This part limits how far a robot's base can turn: it hangs under the turntable and meets a fixed lug on the pedestal. Measure down from the turntable's seat and out from the base axis. Two M14 threads, 30 mm deep, lie 149 mm out and 32 mm to each side. A reducer flange of 135 mm radius fills the first 28 mm down, and below it the pedestal's neck has a radius of 116 mm. The lug's top is 88 mm down and its tip 150 mm out. A polyurethane sleeve, 26 mm across, 32 mm long and with a 19.6 mm bore, must meet it at 136 mm radius, its lower end 114 mm down. The drive can push with 2,940 N m from either side. In a full-speed crash the part may bend but must not break off. It stands in workshop air; 300 a year.

The push is 2,940 ÷ 0.136 m = 21.6 kN, taken far below the seat. That calls for tempered 42CrMo4, which is strong and still bends before it breaks. Milling from flat bar suits 300 a year, since a forging die would not pay.

The sleeve fits a 20 mm peg, 32 mm long. With the force in the middle of the 26 mm overlap, the peg sees about 520 MPa at its root. The stem above it is 22 × 37 mm and sees 410 MPa where its 10 mm root radius begins. In a crash the peg leans, contact moves up to the lug's top edge, and the stem bends too. In a sharp corner between peg and stem a crack could start as the peg leans, and it might break off, so that corner has a 0.8 mm radius. The stem is only 1 mm wider than the peg on each side, and a full 1 mm radius would end right on its edges. The sleeve's designer is asked for a 1 mm chamfer at the upper end of its bore, to clear the radius.

The foot is 88 mm wide and 34 mm high, to spread the screws. It is stepped back to 24 mm thick, which leaves 2 mm to the reducer's flange. The stem clears the neck by 8 mm.

CAD program (CadQuery, mm):

```python
"""Stop post. The stop of J1, the robot's base joint. It holds the drive's peak torque; in a crash at full speed its stem bends and takes the energy, and it is changed.

The origin is the middle of the peg's lower end, the toe. z points up, to the turntable's seat at z = 114; x points inward, to the base axis at x = 136.
"""

import cadquery as cq

CLEAR = {3: 3.4, 4: 4.5, 5: 5.5, 6: 6.6, 8: 9, 10: 11, 12: 13.5, 14: 15.5}

EDGE = 0.5  # lead-in chamfer of turned pieces and pegs
J1_SEAT = 424
J1_FLANGE = 28
POST_R, POST_END, POST_W, POST_ROOT = 136, 310, 22, 10  # the J1 stop's toe, and its stem's width and root radius
STOP_R, POST_FOOT, POST_SCREW_Y = 149, (24, 88, 34), (32, -32)
BUFFER, STOP_D = (26, 32), 20  # diameter and length of the sleeve on a stop, and the peg that carries it
PEG_ROOT = 0.8  # the radius at the peg's root; the stem is only 1 mm wider than the peg on each side
POST_LENGTH, POST_STEP = J1_SEAT - POST_END, J1_SEAT - POST_END - J1_FLANGE - 2
POST_BACK, POST_FRONT = POST_R - STOP_R - POST_FOOT[0] / 2, STOP_D / 2 + 2

shoulder = POST_LENGTH - POST_FOOT[2]
side = [
    (POST_W / 2, BUFFER[1]),
    (POST_W / 2, shoulder),
    (POST_FOOT[1] / 2, shoulder),
    (POST_FOOT[1] / 2, POST_LENGTH),
]

post = (
    cq.Workplane("YZ", origin=(POST_BACK, 0, 0))
    .polyline(side + [(-y, z) for y, z in side[::-1]])
    .close()
    .extrude(POST_FRONT - POST_BACK)
    .edges(
        cq.selectors.BoxSelector(
            (POST_BACK, -POST_W / 2 - 1, shoulder - 1),
            (POST_FRONT, POST_W / 2 + 1, shoulder + 1),
        )
    )
    .fillet(POST_ROOT)
)

step = (
    cq.Workplane("XY", origin=(POST_BACK + 1.5 * POST_FOOT[0], 0, POST_STEP))
    .rect(POST_FOOT[0], POST_FOOT[1])
    .extrude(POST_LENGTH - POST_STEP)
)

# A round peg with a lead-in at its tip.
peg = cq.Workplane("XY").circle(STOP_D / 2).extrude(BUFFER[1]).faces("<Z").chamfer(EDGE)

result = (
    post.cut(step)
    .union(peg)
    .edges(cq.selectors.NearestToPointSelector((0, 0, BUFFER[1])))
    .fillet(PEG_ROOT)
    .faces(">Z")
    .workplane(origin=(POST_R - STOP_R, 0, POST_LENGTH))
    .pushPoints([(0, y) for y in POST_SCREW_Y])
    .hole(CLEAR[14], POST_FOOT[2])
)
```
